An operator hangs a hand-held control unit on a cabinet door between jobs, often without looking. Design what it hangs on.

- The unit weighs 1.3 kg. It hangs by a bar that is 10 mm high and lies from 40 to 58 mm in front of the door.
- Under the bar is an opening, 68 mm wide and 22 mm high, through which the support must pass.
- The unit's grip fills the space behind it, up to 4 mm from the door, from 75 mm below the bar's underside down.
- The door is thin sheet with two holes for M4 screws, 36 mm apart and 28 mm below the level where the bar rests.
- It must not slip off when the door is swung or the carriage under it brakes.
- Bare hands touch it all day. 120 a year.

A strip folded twice does it: a back on the door, a shelf out to the bar, and a lip in front. It is laser cut from 3 mm S235, with two bends and no welding.

The shelf reaches 62 mm, so the bar, which ends at 58, has 4 mm to spare behind the lip. The lip stands 12 mm above the shelf, more than the bar's height, so the unit has to be lifted off on purpose. Lip and shelf together are 15 mm high and pass through the 22 mm opening.

A hook 66 mm wide would nearly fill the 68 mm opening and keep the unit from swinging sideways. But with a 16 mm lip that leaves only 1 mm a side and 3 mm in height, too little to find without looking. So the strip is 50 mm wide and the lip no higher than 12 mm, which gives 9 mm a side and 7 mm in height. The unit can slide those 9 mm either way; the opening's closed sides and the lip keep it on.

The back is 40 mm long, clear above the grip, with two 4.5 mm holes. The unit's 13 N at 49 mm stress the sheet by only about 8.5 MPa, so 3 mm is for knocks. The edges are tumbled for the hands, and the hook is then painted, as bare S235 would rust under them. The lip's two upper corners stand up where hands reach blindly, and tumbling would only break their edges, so they are rounded to 8 mm.

The model, in build123d:

```python
"""Pendant hook. z points up and -y out of the door, whose outer face is at y = -18; the bar rests at z = 490, and the hook's middle is at x = 485."""

from build123d import *

LID_T = 3
DOOR_D = 18
PENDANT_X, HOOK_Z, HOOK_REACH = 485, 490, 62
CLEAR = {3: 3.4, 4: 4.5, 5: 5.5, 6: 6.6, 8: 9, 10: 11, 12: 13.5, 16: 17.5}
X, Y, Z = Vector(1, 0, 0), Vector(0, 1, 0), Vector(0, 0, 1)
CUT = Mode.SUBTRACT
DOWN = (Align.CENTER, Align.CENTER, Align.MAX)
SIDES = (-1, 1)


def spot(x=0, y=0, z=0, way=Z, turn=0):
    return Location(Plane((x, y, z), x_dir=Y if abs(way.X) > 0.9 else X, z_dir=way)) * Rot(0, 0, turn)


def raised(places, by):
    return [p * Pos(0, 0, by) for p in places]


def outline(*points):
    """A polygon; a third number rounds that corner."""
    with BuildSketch() as sketch:
        Polygon(*[p[:2] for p in points], align=None)
        for p in points:
            if len(p) > 2 and p[2]:
                fillet(sketch.vertices().sort_by_distance((*p[:2], 0))[0], p[2])
    return sketch.sketch


def folded(points, t, r):
    """The section of folded sheet: points on one face, the metal to their left, inside radius r."""
    near, far = [], []
    for k, p in enumerate(map(Vector, points)):
        a = (p - Vector(points[k - 1])).normalized() if k else None
        b = (Vector(points[k + 1]) - p).normalized() if k + 1 < len(points) else a
        a = a if k else b
        q, turn = p + Z.cross(a + b) * (t / (1 + a.dot(b))), a.cross(b).Z
        radii = (0, 0) if abs(turn) < 1e-6 else (r + t, r) if turn > 0 else (r, r + t)
        near.append((p.X, p.Y, radii[0]))
        far.append((q.X, q.Y, radii[1]))
    return outline(*near, *far[::-1])


def prism(sketch, start, end, plane=Plane.XY, mode=Mode.ADD):
    extrude(plane.offset(start) * sketch, amount=end - start, dir=plane.z_dir, mode=mode)


def holes(places, d, depth):
    with Locations(*places):
        Cylinder(d / 2, depth, align=DOWN, mode=CUT)


DOOR_FRONT = -DOOR_D


def door_spot(x, z, out=0):
    return spot(x, DOOR_FRONT - out, z, -Y)


HOOK_SCREWS = [door_spot(PENDANT_X + s * 18, HOOK_Z - 28) for s in SIDES]

with BuildPart() as hook:
    line = [(DOOR_FRONT, HOOK_Z - 40), (DOOR_FRONT, HOOK_Z), (DOOR_FRONT - HOOK_REACH, HOOK_Z), (DOOR_FRONT - HOOK_REACH, HOOK_Z + 12)]
    prism(folded(line, LID_T, LID_T), PENDANT_X - 25, PENDANT_X + 25, Plane.YZ)
    fillet(hook.edges().filter_by(Axis.Y).group_by(Axis.Z)[-1], 8)  # the lip's upper corners, for bare hands
    holes(raised(HOOK_SCREWS, LID_T), CLEAR[4], LID_T)

result = hook.part
```
